- Seals the window, lamp and keys on the control panel of a laboratory evaporator against spills and ethanol. The user reads the display and lamp, and presses the keys, through it.
- It lies on a flat plate, 112 mm wide at the foot, 94 at mid-height and 66 at the top, 137 mm high, with 7 mm corners.
- Datum: plate centreline and foot edge.
- Six keys, 10.5 mm across, at (±20.5, 99), (±20, 17) and (±35, 17). Each sits 0.1 mm below the plate's face in a recess 18 mm across and 0.3 mm deep, and travels 0.3 mm. The whole press should stay under 4.5 N, of which the switch takes 2.5 N.
- Display window, 66 × 54 mm, at (0, 58); lamp at (0, 99).
- A 6 mm shaft turns at (0, 17) in a 9 mm hole of the plate. A 15 mm dial sits 1 mm above the plate.
- Yearly need: 2,000.

Keys, lamp and display must all work through a closed surface, so this is a single sheet with one opening, for the shaft. Clear PET foil with an adhesive back stands wiping with ethanol, and a steel-rule die cuts outline and hole in one stroke.

The foil is only 0.05 mm thick, as a finger must flex it. A press takes it down 0.1 + 0.3 = 0.4 mm between key and recess edge. Across the 3.75 mm that an 18 mm recess leaves there, that stretches it by at least 0.5 × (0.4 / 3.75)² = 0.57 %.

A foil of 0.125 mm would be too stiff for the keys. With a modulus of 4,000 N/mm², it would pull with 4,000 × 0.0057 × 0.125 = 2.8 N on each millimetre of the key's 33 mm rim, and 0.4 / 3.75 of that would push the finger back: 10 N, where the switch leaves 4.5 - 2.5 = 2 N. At 0.05 mm it still takes 4 N in these recesses, so a press takes 6.5 N until they are widened.

The plate's designer is therefore asked for recesses 22 mm across and 0.5 mm deep. Over the gap of 5.75 mm the stretch is then 0.24 %, which PET recovers from, and the foil takes 4,000 × 0.0024 × 0.05 × 33 × 0.4 / 5.75 = 1.1 N, so a press takes 3.6 N. The depth keeps the foil, 0.4 mm down, off the recess floor. The keys beside the dial stand 15 mm apart, so their recesses join. There the foil rests on the next key, 0.1 mm down, and drops 0.3 mm over 4.5 mm, which is no steeper; its 1.1 N cannot press that key's switch.

The adhesive is printed on, and left off over the display window and in a 22 mm circle over each key. Otherwise the foil would stick to the key and the recess floor, and a key might stay down; at the window, a finger could stick it to the display, 2.3 mm behind.

The shaft hole is 7 mm. It leaves 0.5 mm round the shaft and covers the rest of the plate's 9 mm hole; the dial hides its edge. The foil may be laid 0.2 mm out, and the shaft may itself stand 0.15 mm out, as its board has 3.2 mm holes on 2.9 mm screws. The gap takes up both, 0.35 mm together; a hole of 6.2 mm would leave 0.1 mm, and the foil would rub on the shaft. The gap is not a seal: a spill that runs behind the dial can creep in along the shaft.

The outline stays 0.2 mm inside the plate's edge, so a slightly misplaced foil does not overhang, where it could be caught and peeled.

The model shows neither the adhesive nor the plate's recesses.

The part in build123d (millimetres):

```python
"""Overlay. Self-adhesive foil that seals the window, the lamp and the keys, which are pressed through it.

The origin is on the plate's centreline, 23 mm below its foot edge; z = 0 is the side that lies on the plate.
"""

from math import radians, tan
from build123d import *

DIAL = (0, 40)
OVERLAY_T = 0.05  # thin, so that a finger can flex it; the printed adhesive, left off over window and keys, is not drawn
OVERLAY_HOLE = 7
HERE = Location()
CUT = Mode.SUBTRACT


def outline(points):
    """A face through points (x, y). Two more numbers: reached by an arc through them. One more: the corner's radius."""
    with BuildSketch() as sketch:
        with BuildLine():
            for a, b in zip(points[-1:] + points, points):
                if len(b) > 3:
                    ThreePointArc(a[:2], b[2:4], b[:2])
                else:
                    Line(a[:2], b[:2])
        make_face()
        for p in points:
            if len(p) % 2:
                fillet(sketch.vertices().sort_by_distance((*p[:2], 0))[0], p[-1])
    return sketch.face()


def turned(points, at=HERE, mode=Mode.ADD):
    """Revolves a section of (radius, height)."""
    add(at * Solid.revolve(Plane.XZ * outline(points), 360, Axis.Z), mode=mode)


def rod(d, start, end, at=HERE, mode=Mode.ADD, draft=0):
    """A round boss or hole, d across at its start and narrowing by the draft."""
    turned([(0, start), (d / 2, start), (d / 2 - abs(end - start) * tan(radians(draft)), end), (0, end)], at, mode)


def prism(face, start, end, at=HERE, mode=Mode.ADD, draft=0):
    """Extrudes a face from one height to another, narrowing by the draft."""
    way = (0, 0, abs(end - start))
    solid = Solid.extrude_taper(face, way, draft) if draft else Solid.extrude(face, way)
    add(at * Pos(Z=start) * (solid if end > start else solid.mirror(Plane.XY)), mode=mode)


def fascia_plan(inset):
    low, high, r = 23 + inset, 160 - inset, 7 - inset
    return outline([(56 - inset, low, r), (33 - inset, high, 47 - inset, 92, r), (inset - 33, high, r), (inset - 56, low, inset - 47, 92, r)])


with BuildPart() as p:
    prism(fascia_plan(0.2), 0, OVERLAY_T)
    rod(OVERLAY_HOLE, 0, OVERLAY_T, Pos(DIAL), CUT)

result = p.part
```
